Design the moving half of a floating joint between a driven rod and a tool plate. It must pass thrust both ways without play, yet let the rod sit up to 0.4 mm off centre in any direction.

The joint's case is fixed to the plate. Measured from the hard plate at the bottom of its pocket, the pocket is 33 mm in diameter and 6.1 mm deep. Then a 26 mm hole leads out through 7.9 mm of steel. A disc spring, 28 x 14.2 x 1 mm and 1.8 mm high when free, goes between hard plate and stud; it gives about 975 N at 1.3 mm height.

The rod has an M16x1.5 thread, 32 mm long, with an 8 mm jam nut. Pocket to rod collar is 34 mm. A spanner must hold the stud.

Working thrust is 720 N, peak 2,150 N. Greased; 600 a year.

To float sideways, the stud needs a flat head in a wider pocket. The head is 32 mm and the shank 25 mm, which gives 0.5 mm all round in both places.

The head is 6 mm thick, so 0.1 mm remains in the pocket. A recess 28.8 mm wide and 1.2 mm deep holds the spring at 1.3 mm, where its 975 N exceeds the working thrust and keeps the head on the case. At higher push the rim lands on the hard plate: 2,150 N on about 103 mm² is 21 MPa.

A peak pull shears the head at 2,150 / (π x 25 x 4.8) = 5.7 MPa.

I turn it from C45, thread it right through, and nickel-plate it. The length of 22.5 mm puts an 8 mm long, 22 mm hexagon outside the case and leaves room for the jam nut.

The part in OpenSCAD (millimetres):

```openscad
// Joint stud. z = 0 is the head's face on the spring side, 0.1 mm above the hard plate; z points toward the rod.

$fn = 96;

EDGE = 0.5;
STUD_D = 25;
STUD_L = 22.5;
STUD_AF = 22;
STUD_HEX = 8;
HEAD_D = 32;
HEAD_T = 6;
DISC_SEAT = [28.8, 1.2];  // diameter, depth
JOINT_M = 16;
eps = 0.01;

module bore(d, z0, z1) {
    translate([0, 0, z0])
        cylinder(d = d, h = z1 - z0);
}

// Head and stud, with their chamfered rims
module body() {
    rotate_extrude()
        polygon([
            [0, 0],
            [HEAD_D / 2 - EDGE, 0],
            [HEAD_D / 2, EDGE],
            [HEAD_D / 2, HEAD_T - EDGE],
            [HEAD_D / 2 - EDGE, HEAD_T],
            [STUD_D / 2, HEAD_T],
            [STUD_D / 2, STUD_L - EDGE],
            [STUD_D / 2 - EDGE, STUD_L],
            [0, STUD_L]
        ]);
}

difference() {
    body();
    bore(JOINT_M, -eps, STUD_L + eps);
    bore(DISC_SEAT[0], -eps, DISC_SEAT[1]);

    // Hexagon at the end of the stud
    translate([0, 0, STUD_L - STUD_HEX])
        linear_extrude(STUD_HEX + eps)
            difference() {
                circle(r = STUD_D);
                circle(r = STUD_AF / 2 / cos(30), $fn = 6);
            }
}
```
